This piece connects the last turning joint of a small arm to its tool flange, and houses a lamp board. Measure from the joint's seam toward the tool. The joint's plug, Ø66 with an O-ring nose for a Ø65 bore, ends at 4 mm; its eight M3 radial threads lie at −5 mm, at 0° and every 45°, and a 3 mm dowel at radius 28.5 and 0°. Angles run anticlockwise seen from the joint. A Ø80 housing with a 74 mm bore turns round this connection. A 4 mm felt ring in that bore keeps splashes out; the head squeezes it to 3.5 mm against the joint's bearing at −13 mm. A zero mark at −45° beside the seam is set against the housing's. The tool flange starts at 17 mm, with a Ø59 bore and eight M3 screws on Ø66, at 22.5° and every 45°. Against it lies a soft light ring, 3.6 mm wide when free, squeezed to 3 mm as its own seal, and Ø74 inside. The Ø52 board, 1.6 mm thick on 3 mm spacers, has three M2.5 screws on Ø44, at 22.5°, 157.5° and 247.5°, and eight lamps at 45° steps. Wires with a plug pass the middle. Collisions reach 70 N m; splashes occur. The tool flange is earthed through the head. Yearly need: 600.

Nearly every surface is round about one axis, so the head is turned from 6061-T6 bar, then milled, drilled and anodised. The seats for plug and flange are masked, since bare metal there earths the tool flange.

Toward the joint, a spigot 9.5 mm long and about 3.4 mm thick surrounds the plug. It is Ø72.85 and turns freely in the 74 mm bore, which hides the countersunk radial screws. At 70 N m each of the eight carries 70 / 0.033 / 8 = 265 N. The O-ring passes their holes in the wider Ø66 bore and seals in the Ø65 bore behind them.

A 6 mm web carries the board's threads, with a Ø30 window for wires and plug. Beyond it the bore is Ø54, for the Ø52 board. The outside steps from Ø80 to Ø73.8 at 14 mm, which makes the light ring's seat, and a Ø58.96 pilot centres the flange. Eight 8 mm windows let the lamps shine through that wall. The flange's threads stand midway between the windows, in full metal.

The part in build123d (millimetres):

```python
"""Tool head. z = 0 at the joint's seam, the tool toward -z."""

import math
from dataclasses import dataclass
from types import SimpleNamespace
from build123d import *

POSE = (0, -77.5, 87, -11, 90, 45)  # the controller's angles, J1 to J6
SLIP = 0.04
TUBE_BOND = 0.15
CAM_STEP = 1
LEAD, EDGE = 0.5, 0.3  # lead-in chamfer, broken edge
PITCH = {2: 0.4, 2.5: 0.45, 3: 0.5, 4: 0.7, 6: 1, 8: 1.25, 10: 0.75, 15: 1, 16: 1.5}
CLEAR = {2.5: 2.9, 3: 3.4, 4: 4.5, 6: 6.6, 8: 9}
SUNK_HEAD, SUNK_BY = 2.24, 0.3  # ISO 10642: head in diameters; its depth under a round face
POINT_ANGLE = 118
CORD = 1.5
DOWEL_D = 3
DOWEL_L = 8
WALL = 3.5
PORT_STEP = 0.2
SEAT_DEPTH = 4
PORT_SCREWS = 8
SEAL_STEP, SEAL_TOP, STEP_ANGLE = 0.5, 1.5, 30  # the O-ring passes the radial holes unsqueezed, and seals in a narrower bore behind them
SHOULDER_T = 5
SPOT_DEPTH = 1
MARK_D, MARK_DEPTH, MARK_BACK = 2, 0.5, 2.2  # zero mark beside a seam
CAP_SCREW_IN = 4
CARRIER_T = 5.5
NOSE_L = 7.5
END_TURNS = 3.5
PLATE_T = 4
PILOT_L = 1.5
RING_T = 1.5
RING_HUB = 3.5
CHIP_H, SOLDER_T, AIR_GAP, SET_RANGE = 0.9, 0.05, 0.35, 0.5  # a ring slides either way until it lies on a feeler foil on its chip
READ_GAP = CHIP_H + SOLDER_T + AIR_GAP
RING_PLAY = 0.4
SPIDER_FOOT = 2
SPIDER_WALL = 2
SPIDER_SEAT = 3.5
BOARD_T = 1.6
ENCODER_UP = 7


@dataclass(eq=False)
class Size:
    """One size of joint. z runs along its axis toward the cap, x along the side port."""
    name: str
    r: float
    nose: float  # centre to the turning seam
    port: float  # centre to the port's seam
    rim: float
    cap_edge: float
    crown: float
    cap_screw_l: float
    spigot_d: float
    spigot_l: float
    screw_up: float  # seam to the radial screws
    spline_up: float  # seam to the reducer
    socket_d: float
    window_d: float
    port_screw: tuple
    pin_angle: float  # of the cross pin in an arm tube
    gear: int
    gear_name: str  # the catalogue gear whose sizes and ratings it has
    gear_d: float
    gear_l: float
    tilt_nm: float  # what the roller bearing bears at rest
    housing_angles: tuple  # the flexspline's screws: those that also hold the housing
    carrier_angles: tuple  # and those that hold the drive together without it
    dowel_angles: tuple
    spline_d: float
    spline_l: float
    spline_circle: float
    spline_screws: int
    spline_recess: float  # for their heads
    felt_t: float
    flex_d: float
    diaphragm_d: float
    brim_ring: tuple  # O-rings on the gear's two faces: bore, cord
    spline_ring: tuple
    motor_sink: float  # how far the motor lies in the carrier's flange
    stator_d: float
    stack: float
    rotor_d: float
    rotor_bore: float
    bearing: tuple  # number, bore, outside, width
    wave: tuple  # preload spring: sheet, free height, newtons as fitted
    shaft_seal: tuple  # bore, outside, width
    tip_seal: tuple
    shaft_bore: float
    square: float
    tail_d: float
    brake_d: float
    brake_l: float
    board_pillar: float
    tube_plug_r: float  # the inner bus socket on the drive board
    rated: float  # N m at the joint
    peak: float
    motor_nm: float
    motor_amps: float
    brake_nm: float
    grams: dict

    def __post_init__(s):
        s.port_r, s.bore_r = s.r - PORT_STEP, s.r - WALL
        s.cap_circle = s.r - CAP_SCREW_IN
        s.dowel_circle = s.socket_d / 2 - 4.5
        s.seal_d, s.ring_bore_r = s.socket_d - 2 * SEAL_STEP, s.socket_d / 2 - 7.5
        s.ring_top = s.spigot_l + 0.5
        s.gear_circle, s.gear_angles = s.gear_d / 2 - 3, sorted(s.housing_angles + s.carrier_angles)
        s.race_r, s.torque_circle = (s.spline_circle + s.gear_circle) / 2, s.gear_circle + 0.7
        s.race_bore_r = s.flex_d / 2 + 2
        s.carrier_r, s.pillar_circle = s.stator_d / 2 + 4, s.stator_d / 2 + 2
        s.brake_circle, s.lead_circle = s.brake_d / 2 - 3, s.stator_d / 2 - 2
        s.board_r = s.carrier_r  # the finished drive passes the housing's shoulder with its boards on
        s.tube_d, s.tube_end_d, s.tube_bore = s.shaft_bore - 1, s.shaft_bore - 2, s.shaft_bore - 4
        s.tube_top_d = s.tube_d - 0.5  # leaves a 1 mm wall under the flat
        s.journal_d, s.bearing_d, s.bearing_w = s.bearing[1:]
        s.cam_bore, s.foot_r = s.tip_seal[0] + CAM_STEP, s.pillar_circle - SPIDER_SEAT - SPIDER_WALL
        # levels, from the output to the cap
        s.z_flange = -s.nose - SEAT_DEPTH
        s.z_spline = s.spline_up - s.nose
        s.z_tip = s.z_spline - s.tip_seal[2] - 0.5
        s.z_tube = s.z_tip - 1
        s.z_race = s.z_spline + s.spline_l
        s.z_gear = s.z_spline + s.gear_l
        s.z_cam = s.z_spline + 0.5
        s.z_nose = s.z_gear - NOSE_L - s.motor_sink
        s.z_front = s.z_gear - 0.5 - s.motor_sink
        s.z_shoulder = s.z_gear + CARRIER_T
        s.z_floor = s.z_shoulder - s.motor_sink
        s.z_room = s.z_shoulder + SHOULDER_T + SPOT_DEPTH
        s.z_stack = s.z_floor + 1 + END_TURNS
        s.z_leads = s.z_stack + s.stack + END_TURNS
        s.z_plate = s.z_leads + 2 * PILOT_L
        s.z_brake = s.z_plate + PLATE_T
        s.z_rear = s.z_brake - s.bearing_w
        s.z_disc = s.z_brake + s.brake_l - 4
        s.z_encoder = s.z_brake + s.brake_l + ENCODER_UP
        s.z_hub = s.z_encoder - READ_GAP - RING_T - RING_HUB
        s.z_tail = s.z_hub - SET_RANGE
        s.z_spider = s.z_encoder + BOARD_T
        s.z_ring = s.z_spider + READ_GAP
        s.z_guide = s.z_ring + RING_T + RING_PLAY
        s.z_board = s.z_spider + SPIDER_FOOT + s.board_pillar
        s.brake_screw_l = 16 if s.brake_l > 12 else 12
        s.z_brake_seat = s.z_brake + s.brake_screw_l - 5


SMALL = Size("Small", r=40, nose=53, port=49, rim=46.5, cap_edge=64, crown=66, cap_screw_l=20,
             spigot_d=73, spigot_l=9.5, screw_up=5, spline_up=7, socket_d=66, window_d=48, port_screw=(3, 8), pin_angle=180,
             gear=14, gear_name="simple unit SHG-14-100-2SO", gear_d=70, gear_l=23.5, tilt_nm=200,
             housing_angles=(22.5, 67.5, 157.5, 202.5, 247.5, 337.5), carrier_angles=(112.5, 292.5), dowel_angles=(90, 225),
             spline_d=50, spline_l=6, spline_circle=22, spline_screws=8, spline_recess=3.5, felt_t=4,
             flex_d=35, diaphragm_d=53.6, brim_ring=(55, CORD), spline_ring=(37, 0.8),
             motor_sink=0, stator_d=50, stack=10, rotor_d=28, rotor_bore=20, bearing=(6803, 17, 26, 5), wave=(0.3, 1.8, 70),
             shaft_seal=(17, 23, 3), tip_seal=(14, 20, 3), shaft_bore=12, square=15, tail_d=14,
             brake_d=42, brake_l=12, board_pillar=10, tube_plug_r=13, rated=14, peak=36, motor_nm=0.22, motor_amps=2, brake_nm=0.3,
             grams=dict(spline=40, inner=90, outer=190, flex=50, cam=40, stator=135, rotor=28, brake=100, disc=7))
HEAD_L, LIGHT_W, LIGHT_WALL = 14, 3, 3
HEAD_CIRCLE = 33
HEAD_ANGLES, LAMP_ANGLES = [22.5 + 45 * k for k in range(8)], [45 * k for k in range(8)]
HEAD_WEB, HEAD_WINDOW_D, HEAD_ROOM_D, HEAD_PILOT_D, HEAD_PILOT_L = 10, 30, 54, 59, 2
LAMP_SLOT = 8
TOOL_BOARD_CIRCLE = 22
TOOL_BOARD_ANGLES = (22.5, 157.5, 247.5)


def slope(degrees):
    return math.tan(math.radians(degrees))


def spaced(count, half_step=False):
    return [360 / count * (k + half_step / 2) for k in range(count)]


def on_face(r, angles, z, down=False):
    """Places on a bolt circle; their z points out of the metal."""
    return [Rot(0, 0, a) * Pos(r, 0, z) * Rot(180 * down, 0, 0) for a in angles]


def on_rim(r, angles, z):
    return [Rot(0, 0, a) * Pos(r, 0, z) * Rot(0, 90, 0) for a in angles]


def eased(points):
    """An outline of (r, z); a third number chamfers that corner."""
    out = []
    for k, (r, z, *size) in enumerate(points):
        if not size:
            out.append((r, z))
            continue
        for other in (points[k - 1], points[(k + 1) % len(points)]):
            f = size[0] / math.hypot(other[0] - r, other[1] - z)
            out.append((r + (other[0] - r) * f, z + (other[1] - z) * f))
    return out


def half_section(points):
    with BuildSketch(Plane.XZ) as sketch:
        Polygon(*eased(points), align=None)
    return sketch.sketch


def turned(points):
    with BuildPart() as part:
        revolve(half_section(points), Axis.Z)
    return part.part


@dataclass
class Holes:
    """A pattern of like holes. kind: drill, flat (a spot face or counterbore), tap or ream."""
    name: str
    places: list
    d: float
    depth: float
    kind: str = "drill"
    through: bool = False
    sink: float = 0  # countersink's diameter at the mouth
    above: float = 0  # metal that stands over the mouth

    @property
    def drill_d(self):
        return round(self.d - 0.2, 1) if self.kind == "ream" else round(self.d - (PITCH[self.d] if self.kind == "tap" else 0), 2)

    @property
    def drill_depth(self):
        return self.depth + (0 if self.through else {"tap": 1.6 * PITCH.get(self.d, 0), "ream": 0.6}.get(self.kind, 0))

    @property
    def point(self):
        return 0 if self.kind == "flat" else self.drill_d / 2 / slope(POINT_ANGLE / 2)


def drill(*patterns):
    """Cuts hole patterns into the piece that is being built."""
    for h in patterns:
        r, top = h.d / 2, h.above + 0.1
        outline = [(0, top), (h.sink / 2 + top, top), (r, r - h.sink / 2)] if h.sink else [(0, top), (r, top)]
        outline.append((r, -h.depth))
        if h.drill_depth > h.depth:
            outline += [(h.drill_d / 2, -h.depth), (h.drill_d / 2, -h.drill_depth)]
        tool = turned(outline + [(0, -h.drill_depth - (0 if h.through else h.point))])
        with Locations(*h.places):
            add(tool, mode=Mode.SUBTRACT)


def step_in(r, step, z, way=1):
    """A bore narrows over a flat cone, which leads a seal or a pilot in."""
    return [(r, z), (r - step, z + way * step / slope(STEP_ANGLE))]


def socket_wall(j):
    return [*step_in(j.socket_d / 2, SEAL_STEP, SEAL_TOP, -1), (j.seal_d / 2, -SEAT_DEPTH)]


def sunk_holes(name, d, places, depth):
    return Holes(name, places, CLEAR[d], depth, through=True, sink=SUNK_HEAD * d + 2 * SUNK_BY)


def port_screw_holes(j, at=Location()):
    places = [at * p for p in on_rim(j.spigot_d / 2, spaced(PORT_SCREWS), j.screw_up)]
    return sunk_holes("port screws", j.port_screw[0], places, (j.spigot_d - j.socket_d) / 2 + 1)


def dowel_hole(places, d=DOWEL_D, depth=DOWEL_L / 2 + 0.2, through=False):
    return Holes("dowel", places, d, depth, "ream", through, sink=d + 2 * EDGE)


def port_dowel_hole(j, at=Location()):
    return dowel_hole([at * p for p in on_face(j.dowel_circle, [0], -SEAT_DEPTH)])


def zero_mark(r, at=Location(), angle=0):
    return Holes("zero mark", [at * p for p in on_rim(r, [angle], -MARK_BACK)], MARK_D, MARK_DEPTH, above=0.6)


def head_outline():
    j, crown, pilot = SMALL, SMALL.r - LIGHT_WALL - 0.1, (HEAD_PILOT_D - SLIP) / 2
    face, spigot = -HEAD_L - LIGHT_W, (SMALL.spigot_d - TUBE_BOND) / 2
    return [(HEAD_ROOM_D / 2, face - HEAD_PILOT_L, EDGE), (pilot, face - HEAD_PILOT_L, LEAD), (pilot, face), (crown, face, EDGE), (crown, -HEAD_L),
            (j.r, -HEAD_L, EDGE), (j.r, 0, EDGE), (spigot, 0), (spigot, j.spigot_l, EDGE), (j.socket_d / 2, j.spigot_l, LEAD), *socket_wall(j),
            (HEAD_WINDOW_D / 2, -SEAT_DEPTH, LEAD), (HEAD_WINDOW_D / 2, -HEAD_WEB, LEAD), (HEAD_ROOM_D / 2, -HEAD_WEB)]


def head_holes():
    return SimpleNamespace(
        front=[Holes("flange screws", on_face(HEAD_CIRCLE, HEAD_ANGLES, -HEAD_L - LIGHT_W, True), 3, 6, "tap"),
               Holes("board screws", on_face(TOOL_BOARD_CIRCLE, TOOL_BOARD_ANGLES, -HEAD_WEB, True), 2.5, HEAD_WEB - SEAT_DEPTH + 0.2, "tap", True)],
        port=[port_dowel_hole(SMALL)],
        radial=[port_screw_holes(SMALL), zero_mark(SMALL.r, angle=-POSE[5])])


holes = head_holes()
with BuildPart() as part:
    revolve(half_section(head_outline()), Axis.Z)
    with BuildSketch(Plane.XY.offset(-HEAD_L)):  # a window from each lamp to the light ring
        with PolarLocations(HEAD_CIRCLE, len(LAMP_ANGLES), LAMP_ANGLES[0]):
            Rectangle(16, LAMP_SLOT)
    extrude(amount=-LIGHT_W - HEAD_PILOT_L, mode=Mode.SUBTRACT)
    drill(*holes.front, *holes.port, *holes.radial)

result = part.part
```
